This part is the face and roof of a bath's control head.

Datum: the dial's axis where it meets the face, which leans back 6°. Sizes are across, up the face, and behind it.

- Display board, front side 15 behind; screws at (±39, -15), (0, 22), (±39, 82).
- On the board: dial shaft bush 7.5 mm across at the datum, under a dial 36 mm across; two keys, 10 x 21 mm, curved on a 32 mm radius left and right; display 50.3 x 19 at (0, 59); 5 mm lamps at (-29, 92), (-18, 92).
- Lens 70 x 36 x 1 at (0, 56); stuck-on film 87 wide, from 52 down to 100 up, 0.25 thick.
- Side covers: outer faces at x = ±56.5.
- Base walls: inner faces at x = ±54.3, M3 screws 49.3 down, 28.3 behind.
- Back plate: a 1 mm tongue, top face 122.1 up, pointing 12 mm forward from 118.9 behind.
- The 2.5 kg head may be lifted by the roof.
- Encloses mains parts.
- 2,000 a year.

Face and roof are one moulding, so no joint lies above the mains parts where splashes land. Flame-retardant PC-ABS, 3 mm thick, suits that duty. The hood is 120 mm wide, which leaves its skirt 0.5 mm outside the covers at the edge.

The mould opens square to the face. The tongue points the same way, so the slots for it need no slides, and the hood hooks on in that direction. Five ribs under the roof carry the slots and share the 25 N lift, 5 N each. For draft they thin from 3 mm at the front to 1.2 mm at the back, so slight sink marks on the roof are a risk I accept. Under each slot a prong 7 mm deep and 1.4 mm thick at its root is left; 5 N at 9 mm bends it to about 4 MPa, which PC-ABS bears easily. Two side lugs take the screws in M3 threaded inserts, 3 mm long, melted into 4 mm holes. These holes run across the mould's opening, so they are drilled after moulding.

Five bosses carry the board. Key openings have 0.3 mm play. The film lies in a field 0.7 mm deep, where its edge can't be caught in wiping, and the lens has its own deeper seat. A low ring surrounds the dial.

The part in build123d (millimetres):

```python
"""Hood. The origin is the middle of the control head's underside, with x to the right, y to the back and z upright;
the brief's datum lies at (0, -67, 94)."""

from functools import cache
from math import radians, tan
from build123d import *

SHEET = 1.0
PLATE = 1.2
BASE_X = 55.5
BASE_REAR = 63
PLINTH_H = 28
REAR_TOP = 203
REAR_TONGUE = 12
SIDE_SCREW = (-44, 42)
HOOD_W, HOOD_WALL, HOOD_SKIRT, HOOD_EDGE_R, HOOD_TAPER = 120, 3, 11, 8, 8
FACE_R, FACE_TILT, BROW_TILT, BROW_R, CAP_RISE = 1200, 6, 10.9, 14, 2
CAP_END, CAP_ARCH = 78, 9
HOOD_RIBS, HOOD_RIB_PITCH = 5, 20
FACE = Plane(Pos(0, -67, 94) * Rot(90 - FACE_TILT, 0, 0))
FIELD_W, FIELD_Z, FIELD_R, FIELD_END, FIELD_DEPTH = 88, 41, 8, 3, 0.7
WINDOW_Y, WINDOW, LENS_LAP, LENS_T = 56, (66, 32), 2, 1
DIGITS_Y, DIGITS = 59, (50.3, 19, 8)
LAMPS, LAMP_W = [(-29, 92), (-18, 92)], 5
RING_D = 43
KEY_R = 32
KEY_W = 10
KEY_L = 21
DISPLAY_BOARD_Z = -15
DISPLAY_SCREWS = [(-39, -15), (39, -15), (0, 22), (-39, 82), (39, 82)]
RIGHT = (1, 0, 0)
LEFT = (-1, 0, 0)
FRONT = (0, -1, 0)


def turned(*profile):
    """A solid of revolution about z, from (radius, z) points."""
    with BuildPart() as part:
        with BuildSketch(Plane.XZ):
            Polygon(*profile, align=None)
        revolve(axis=Axis.Z)
    return part.part


def facing(at, way):
    """The place of a part whose z axis points that way."""
    return Plane(at, z_dir=way).location


def hood_line(depth):
    """The hood's side outline, that far under its skin: up the fascia, round the brow and back along the cap."""
    centre = FACE.origin - FACE.z_dir * FACE_R
    out = lambda tilt: Vector(FRONT).rotate(Axis.X, -tilt)
    brow = centre + out(BROW_TILT) * (FACE_R - BROW_R)
    with BuildLine() as line:
        ThreePointArc(*[centre + out(tilt) * (FACE_R - depth) for tilt in (2.5, FACE_TILT, BROW_TILT)])
        corner = ThreePointArc(*[brow + out(tilt) * (BROW_R - depth) for tilt in (BROW_TILT, 45, 90 - CAP_RISE)])
        Line(corner @ 1, corner @ 1 + (corner % 1) * 135)
    return line.wire()


def under_hood(depth, half_width):
    """All that lies behind and below that outline."""
    line = hood_line(depth)
    corner = (0, (line @ 1).Y, (line @ 0).Z)
    with BuildPart() as room:
        side = Face(Wire([*line.edges(), Edge.make_line(line @ 1, corner), Edge.make_line(corner, line @ 0)]))
        extrude(side, amount=half_width, both=True)
    return room.part


def hood_band(inset, depth):
    """The hood's section, swept along its outline: the skin (inset 0) or the hollow."""
    line = hood_line(0)
    width = HOOD_W + 2 * (depth - HOOD_SKIRT) * tan(radians(HOOD_TAPER)) - 2 * inset
    with BuildPart() as band:
        with BuildSketch(Plane(line @ 0, x_dir=RIGHT, z_dir=-(line % 0))) as section:
            with Locations((0, -inset)):
                Trapezoid(width, depth - inset, 90 - HOOD_TAPER, align=(Align.CENTER, Align.MAX))
            corners = section.vertices().group_by(Axis.Y)[-1]
            if inset:
                chamfer(corners, inset)
            else:
                fillet(corners, HOOD_EDGE_R)
        sweep(path=line)
    return band.part


def arched(width, end, radius):
    """A plan that runs from before the fascia back to an arched end."""
    half = width / 2
    with BuildSketch() as plan:
        with BuildLine():
            Polyline((-half, end), (-half, -90), (half, -90), (half, end))
            ThreePointArc((half, end), (0, end + CAP_ARCH), (-half, end))
        make_face()
        fillet(plan.vertices().group_by(Axis.Y)[-1], radius)
    return plan.sketch


def sag(y):
    """How far the fascia has fallen behind FACE at that height."""
    return y * y / (2 * FACE_R)


def on_fascia(y, depth):
    """The plane tangent to the fascia at that height above the dial, and that far under its skin."""
    return Plane(FACE.location * Pos(0, 0, -FACE_R) * Rot(-y / radians(FACE_R), 0, 0) * Pos(0, 0, FACE_R - depth))


def key_outline(grow):
    """The right key, curved round the dial."""
    with BuildSketch() as outline:
        Circle(KEY_R + KEY_W / 2 + grow)
        Circle(KEY_R - KEY_W / 2 - grow, mode=Mode.SUBTRACT)
        Rectangle(2 * KEY_R, KEY_L + 2 * grow, align=(Align.MIN, Align.CENTER), mode=Mode.INTERSECT)
        fillet(outline.vertices().filter_by(lambda v: abs(v.Y) > 1), 2.5 + grow)
    return outline.sketch


@cache
def hood_outside():
    with BuildPart() as field:  # the sunk field, which runs up the fascia and over the brow
        with BuildSketch(Plane.XZ):
            with Locations((0, FIELD_Z)):
                RectangleRounded(FIELD_W, 200, FIELD_R, align=(Align.CENTER, Align.MIN))
        extrude(amount=90, both=True)
        extrude(arched(FIELD_W, FIELD_END, 4), amount=230, mode=Mode.INTERSECT)
        add(under_hood(FIELD_DEPTH, FIELD_W), mode=Mode.SUBTRACT)
    with BuildPart() as body:
        add(hood_band(0, HOOD_SKIRT))
        add(field.part, mode=Mode.SUBTRACT)
        with BuildSketch(on_fascia(WINDOW_Y, 0)):  # seat of the lens
            RectangleRounded(*[size + 2 * LENS_LAP + 0.4 for size in WINDOW], 6)
        extrude(amount=-FIELD_DEPTH - LENS_T - 0.15, mode=Mode.SUBTRACT)
        with Locations(FACE):  # the ring round the dial
            r = RING_D / 2
            add(turned((r - 2.2, -1.5), (r, -1.5), (r - 0.6, 0.8), (r - 1.8, 0.8)))
    return body.part


@cache
def make_hood():
    """Fascia and cap in one moulding."""
    tongue = FACE.to_local_coords(Vector(0, BASE_REAR + SHEET, REAR_TOP))
    screw = FACE.to_local_coords(Vector(0, *SIDE_SCREW))
    behind = Plane(FACE.origin, x_dir=LEFT, z_dir=-FACE.z_dir)
    with BuildPart() as fittings:
        with BuildSketch(behind.offset(HOOD_SKIRT)):  # ribs, slotted for the back plate's tongue: they bear a lift by the cap
            with Locations((0, tongue.Y + 4)), GridLocations(HOOD_RIB_PITCH, 0, HOOD_RIBS, 1):
                Rectangle(3.2, 26)
        extrude(amount=-tongue.Z - HOOD_SKIRT - 3.5, taper=0.55)
        with BuildSketch(FACE.offset(tongue.Z)):
            with Locations((0, tongue.Y - SHEET / 2)):
                Rectangle(HOOD_W, SHEET + 0.35)
        extrude(amount=REAR_TONGUE + 0.5, taper=0.55, mode=Mode.SUBTRACT)
        with BuildSketch(behind):  # lugs for the side screws
            with Locations((0, screw.Y)), GridLocations(2 * (BASE_X - PLATE) - 3.5, 0, 2, 1):
                Rectangle(3.5, 13)
        extrude(amount=6 - screw.Z, taper=0.55)
        with Locations(FACE):  # bosses of the display board
            for x, y in DISPLAY_SCREWS:
                floor = -HOOD_WALL - sag(y)
                with Locations((x, y)):
                    add(turned((1.23, DISPLAY_BOARD_Z), (3, DISPLAY_BOARD_Z), (3.15, 0), (0, 0), (0, floor), (1.12, floor)))
        add(under_hood(HOOD_WALL - 1, HOOD_W), mode=Mode.INTERSECT)
    with BuildPart() as hood:
        add(hood_outside())
        add(hood_band(HOOD_WALL, HOOD_SKIRT + 1), mode=Mode.SUBTRACT)
        with BuildSketch(Plane.XY.offset(PLINTH_H)):
            add(arched(HOOD_W + 2, CAP_END, 5))
        extrude(amount=200, mode=Mode.INTERSECT)
        add(fittings.part)
        with BuildSketch(FACE.offset(1)):
            add(key_outline(0.3))
            mirror(about=Plane.YZ)
            Circle(7)
            with Locations((0, DIGITS_Y)):
                RectangleRounded(DIGITS[0] + 4, DIGITS[1] + 3, 1.5)
            with Locations(LAMPS):
                Rectangle(LAMP_W + 0.4, LAMP_W + 0.4)
        extrude(amount=-9, mode=Mode.SUBTRACT)
        with Locations(facing((0, *SIDE_SCREW), RIGHT)):
            Hole(2)
    return hood.part


result = make_hood()
```
